- Holds the tail bearing of a pulley shaft in a belt housing, and comes off to change the belt.
- Datum: the housing's seat, on the shaft's axis; distances run rearward.
- Housing: a 17 mm H7 bore, 2.3 mm deep, lies ahead of the seat. Two M2.5 threads, 4.7 mm deep, are at ±7.1 mm, 13.3 mm below the axis.
- Bearing: 4 × 8 × 3 mm, from 9 to 12 mm, pressed on the shaft; it must be free to shift lengthwise in its seat.
- Pulley: 13.5 mm in diameter, up to 8.7 mm. Its belt leaves upward, 12.2 mm across both strands.
- Room: 9.5 mm to each side, 15.7 mm down, 6.7 mm up at the seat, 12.7 mm to the rear.
- Load: 18 N upward from the belt, at 3,000 rpm.
- Dry air, no copper or zinc.
- 4,000 needed yearly.

The tail bearing must line up with bearings on the far side of the pulley. The support is therefore milled from aluminium bar, with spigot, seat face and bearing bore cut in one set-up.

It is a hood over the pulley. A 7.2 mm radius inside clears the pulley by 0.45 mm and leaves side walls of 2.1 mm within the narrow room. The hood is open upward, where the belt leaves.

The 16.98 mm spigot enters the housing's bore by 2 mm and sets the position; the screws only clamp. The spigot is cut away more than 3 mm above the axis.

The crown is 3.2 mm thick, with a plain 8 mm bore right through. The bearing can slide in it, so the shaft is held lengthwise in one place only. Below the hood the foot is 4 mm thick, which lets M2.5 × 8 screws reach 4 mm into the housing.

CAD program (OpenSCAD, mm):

```openscad
// Bearing support. A hood over the pulley, open upward (+y), that carries the shaft's end; z = 0 is its seat, and its spigot centres it in the housing.

$fn = 96;
eps = 0.01;

LEAD_IN = 0.3;
SLIP = 0.02;  // least play of the spigot in the housing's bore; the spigot is cut to h7
TIP_D = 8;
TIP_X = 184.8;
SUPPORT_CLEAR = 2.9;
SUPPORT_BOLT_U = 7.1;
SUPPORT_BOLT_V = -13.3;
SUPPORT_R = 2.2;
SUPPORT_TOP = 6.5;
SUPPORT_SPAN = 14.4;
SUPPORT_FOOT = 4;
SUPPORT_CROWN = 3.2;
SUPPORT_PILOT_D = 17;
SUPPORT_PILOT_L = 2;
SUPPORT_PILOT_TOP = 3;
FLOOR_X = 176;
SPOT_DEPTH = 0.2;
SUPPORT_BOLTS = [for (side = [-1, 1]) [side * SUPPORT_BOLT_U, SUPPORT_BOLT_V]];
SUPPORT_X = FLOOR_X - SPOT_DEPTH;
SUPPORT_RISE = TIP_X - SUPPORT_X;
SUPPORT_H = SUPPORT_RISE + SUPPORT_CROWN;
SUPPORT_HALF = SUPPORT_BOLT_U + SUPPORT_R;
SUPPORT_BOTTOM = SUPPORT_BOLT_V - SUPPORT_R;
SUPPORT_SPIGOT_D = SUPPORT_PILOT_D - SLIP;

module support_outline() {
    translate([0, (SUPPORT_TOP + SUPPORT_BOTTOM) / 2])
        offset(r = SUPPORT_R)
            square([2 * (SUPPORT_HALF - SUPPORT_R), SUPPORT_TOP - SUPPORT_BOTTOM - 2 * SUPPORT_R], center = true);
}

module spigot() {
    r = SUPPORT_SPIGOT_D / 2;
    difference() {
        rotate_extrude()
            polygon([
                [0, -SUPPORT_PILOT_L],
                [r - LEAD_IN, -SUPPORT_PILOT_L],
                [r, -SUPPORT_PILOT_L + LEAD_IN],
                [r, eps],
                [0, eps]
            ]);
        translate([-SUPPORT_PILOT_D / 2, SUPPORT_PILOT_TOP, -SUPPORT_PILOT_L - 1])
            cube([SUPPORT_PILOT_D, SUPPORT_PILOT_D, SUPPORT_PILOT_L + 2]);
    }
}

module pulley_slot() {
    translate([0, 0, -SUPPORT_PILOT_L - eps])
        linear_extrude(SUPPORT_RISE + SUPPORT_PILOT_L + eps)
            hull()
                for (y = [0, SUPPORT_SPAN])
                    translate([0, y])
                        circle(d = SUPPORT_SPAN);
}

difference() {
    union() {
        spigot();
        linear_extrude(SUPPORT_H)
            support_outline();
    }

    pulley_slot();

    // Room above the foot
    translate([-SUPPORT_HALF - eps, -2 * SUPPORT_HALF, SUPPORT_FOOT])
        cube([2 * (SUPPORT_HALF + eps), SUPPORT_HALF, SUPPORT_H]);

    // Bore for the shaft's end, with its lead-in
    cylinder(d = TIP_D, h = SUPPORT_H + eps);
    translate([0, 0, SUPPORT_RISE - eps])
        cylinder(r1 = TIP_D / 2 + LEAD_IN + eps, r2 = TIP_D / 2 - LEAD_IN, h = 2 * LEAD_IN + eps);

    // Bolt holes
    for (p = SUPPORT_BOLTS)
        translate([p[0], p[1], -eps])
            cylinder(d = SUPPORT_CLEAR, h = SUPPORT_FOOT + 2 * eps);
}
```
